Please design the underside of a tracked robot's welded hull. It closes the hull from tail to chin, carries a 24 kg battery, and slides over stones and stumps.

Measure from the tail's rear face and the floor's underside. Two 50 mm square sills stand on the floor, from the tail to 852 mm, with their outer faces 474 mm apart; the side plates cover those faces. At the front, a removable chin plate leans forward 15°. Its inner face runs from 1,057 mm forward and 51 mm up, to 1,085 mm forward and 153 mm up. It is held by five M8 screws, at these distances down its face from the sharp corner with the nose, which lies 1,089.5 mm forward and 156.5 mm up: 30 mm in the middle, 56 mm at 205 mm to each side, and 86 mm at 98 mm to each side. The nose plate's gasket passes over the top edge of your part, which must end 6 mm down from the same corner. Nobody can reach behind it with a spanner.

The hull must keep out water and sand. We need 100 a year.

The hull has to be tight underneath, so I make floor, ramp and chin backing from one sheet, with no seam across the belly. It is 2 mm S355 in its cold-forming grade, laser-cut and bent twice with an inside radius of 3 mm. The sills stiffen it along both sides.

The flat floor runs 926 mm forward, past the ends of the sills. From there it rises at 20° to the chin's foot, 47 mm higher, so the hull rides up on an obstacle instead of digging in. A second bend of 55° brings the sheet up flat behind the chin plate.

The pan is 474 mm wide, flush with the sills, so the side plates lie flat over both. Five 10.5 mm holes in the chin take closed-end M8 weld nuts: the screws need no spanner behind them, and no water comes through the threads. The long edges and the tail edge are broken by 0.3 mm for hands and paint.

CAD program (CadQuery, mm):

```python
"""Floor pan. X points forward and Z up; the tail's rear face lies at x = -600 and the floor's underside at z = 126."""

import math
import cadquery as cq

WELD_NUT = {6: (8, 11, 10, 8.5), 8: (10.5, 14, 14, 12.5)}  # closed end: hole, across, high, thread
WASHER_T = {4: 0.8, 5: 1, 6: 1.6, 8: 1.6, 10: 2, 12: 2.5, 16: 3}
EDGE_BREAK = 0.3
HULL_W, TAIL_X, BROW_X, DECK_Z, INSIDE_Z = 480, -600, 260, 415, 128
PLATE_T, FRONT_T = 3, 4
NOSE_L, NOSE_ANGLE, CHIN_L, CHIN_ANGLE, CHIN_GAP = 265, 30, 110, 15, 4
CHIN_SCREWS = [(30, 0), (56, 205), (56, -205), (86, 98), (86, -98)]
FLOOR_T, BELLY_ANGLE, PAN_R = 2, 20, 3
GASKET_FITTED = WASHER_T[10]
FRAME_Y = HULL_W / 2 - PLATE_T
FLOOR_Z = INSIDE_Z - FLOOR_T
NOSE = cq.Location((BROW_X, 0, DECK_Z), (0, 1, 0), NOSE_ANGLE)  # x runs down the outer face, z points out
CHIN = cq.Location((NOSE * cq.Location((NOSE_L, 0, 0))).toTuple()[0], (0, 1, 0), 90 + CHIN_ANGLE)


def side_view(face, down, deep=0):
    """x and z of a point that lies so far down the nose or chin, and so deep behind it."""
    x, _, z = (face * cq.Location((down, 0, -deep))).toTuple()[0]
    return x, z


def belly(deep):
    """The two knuckles of the floor pan, so deep inside its outer face."""
    x, z = side_view(CHIN, CHIN_L + CHIN_GAP, FRONT_T)
    slope, turn = math.radians(BELLY_ANGLE), math.radians(90 - CHIN_ANGLE - BELLY_ANGLE)
    return [(x - (z - FLOOR_Z) / math.tan(slope) - deep * math.tan(slope / 2), FLOOR_Z + deep),
            side_view(CHIN, CHIN_L + CHIN_GAP - deep * math.tan(turn / 2), FRONT_T + deep)]


def pan_line(deep):
    """The side view of the floor pan from tail to chin, so deep inside its outer face."""
    return [(TAIL_X, FLOOR_Z + deep), *belly(deep), side_view(CHIN, CHIN_GAP + GASKET_FITTED, FRONT_T + deep)]


pan = cq.Workplane("XZ").polyline(pan_line(0) + pan_line(FLOOR_T)[::-1]).close().extrude(FRAME_Y, both=True)

# the bends, with the inside radius PAN_R
for deep in (0, FLOOR_T):
    for x, z in belly(deep):
        pan = pan.edges(cq.selectors.NearestToPointSelector((x, 0, z))).fillet(PAN_R + FLOOR_T - deep)

# the edges along both sides and across the tail
pan = (
    pan.edges("<Y or >Y or <X")
    .filter(lambda edge: abs(edge.Length() - FLOOR_T) > 0.001)
    .chamfer(EDGE_BREAK)
)

screw_holes = (
    cq.Workplane(cq.Plane(CHIN))
    .pushPoints(CHIN_SCREWS)
    .circle(WELD_NUT[8][0] / 2)
    .extrude(-2 * FRONT_T)
)

result = pan.cut(screw_holes)
```
